A motor's body has two flat joints between castings, each to be sealed to IP65. One part should fit both. Sizes are in mm from the motor's axis.

- Inside the seal, a metal ring 95 across sets the gap between the faces at 0.8.
- Smaller outline of the two: four side bands, 62 wide and 50 from the axis, with 1.4 bevels, joined by corner faces 49.5 from the axis.
- M4 screws cross one joint at (±25.6, ±44.4) and the other at (±44.4, ±25.6). The second four come in from outside, through unsealed holes that are 5 across at the joint, so water can follow them.
- The first joint has a 3 mm dowel at (46.8, 15.5).
- In that joint, hollows at all eight screw places reach to 47.9 from the centre planes; only the rim outside them seals.
- Castings up to 100 °C, with wash water and oil outside.
- It must not be possible to crush it by overtightening.
- 8,000 a year.

The metal ring sets the gap, so thickness alone decides the squeeze. A 1 mm sheet in 0.8 mm is pressed by 20 per cent, however hard the screws are pulled. FKM keeps its spring at 100 °C and stands oil. Sheet rubber and a steel-rule die suit a flat shape like this.

The inside is 95.4 across, so the metal ring centres the gasket with 0.2 of play. The outside follows the smaller outline, and nothing sticks out at either joint. All eight screw holes are cut, 4.3 across, which lets one gasket serve both places.

The dowel gets a notch open toward the inside, not a hole, since a hole would leave a thread of rubber there. The notch also sets the gasket's angle. It leaves 1.7 of rubber outside it; over the hollows the rim is 2.1. The narrowest point of the seal is at the other joint, between the inside and the screw holes that water can follow. Their centres are 51.25 from the axis, so 51.25 - 2.5 - 47.7 = 1.05 of rubber is pressed there, and 0.85 if the gasket lies 0.2 off centre.

The part in FreeCAD (millimetres):

```python
"""Housing gasket."""

from math import atan2, degrees, radians, sqrt, tan
import FreeCAD as App
import Part
from FreeCAD import Vector


def four(x, y):
    return [(x, y), (-x, y), (-x, -y), (x, -y)]


FRAME = 100
HALF = FRAME / 2
BAND_FLAT, BAND, BAND_BEVEL, BAND_DRAFT = 29.7, 31.1, 1.4, 2  # half widths of the flat band on each side
CORNER_REAR = 49.5
LAND_D = 95
GASKET_T = 1
GASKET_HOLE = 4.3
TIE_SCREWS, COVER_SCREWS = four(25.6, 44.4), four(44.4, 25.6)
DOWEL_D = 3
DOWEL_XY = (46.8, 15.5)
Z = Vector(0, 0, 1)


def body_outline(corner):
    """The section of the body: four flat bands, and between them corner faces at that distance from the axis."""
    top, slope = HALF - BAND_BEVEL, tan(radians(BAND_DRAFT))
    root = (corner * sqrt(2) - BAND - slope * top) / (1 - slope)
    eighth = [(HALF, BAND_FLAT), (top, BAND), (root, corner * sqrt(2) - root)]
    quarter = eighth + [(y, x) for x, y in reversed(eighth)]
    points = [App.Rotation(Z, 90 * i).multVec(Vector(x, y, 0)) for i in range(4) for x, y in quarter]
    return Part.Face(Part.makePolygon(points + points[:1]))


def dowel_slot():
    """A slot from the bore outwards, with its round end on the dowel."""
    x, y = DOWEL_XY
    r = DOWEL_D / 2
    a, b = Vector(x - DOWEL_D, y - r, 0), Vector(x, y - r, 0)
    c, d = Vector(x, y + r, 0), Vector(x - DOWEL_D, y + r, 0)
    edges = [
        Part.LineSegment(a, b).toShape(),
        Part.Arc(b, Vector(x + r, y, 0), c).toShape(),
        Part.LineSegment(c, d).toShape(),
        Part.LineSegment(d, a).toShape(),
    ]
    return Part.Face(Part.Wire(edges)).extrude(Vector(0, 0, GASKET_T))


def housing_gasket():
    """The land centres it, and the dowel clocks it."""
    gasket = body_outline(CORNER_REAR).extrude(Vector(0, 0, GASKET_T))
    bore = Part.makeCylinder(LAND_D / 2 + 0.2, GASKET_T)
    # the seam of the bore falls in the dowel slot
    bore.rotate(Vector(0, 0, 0), Z, degrees(atan2(DOWEL_XY[1], DOWEL_XY[0])))
    gasket = gasket.cut(bore)
    for x, y in TIE_SCREWS + COVER_SCREWS:
        gasket = gasket.cut(Part.makeCylinder(GASKET_HOLE / 2, GASKET_T, Vector(x, y, 0)))
    return gasket.cut(dowel_slot())


result = housing_gasket()
Part.show(result)
```
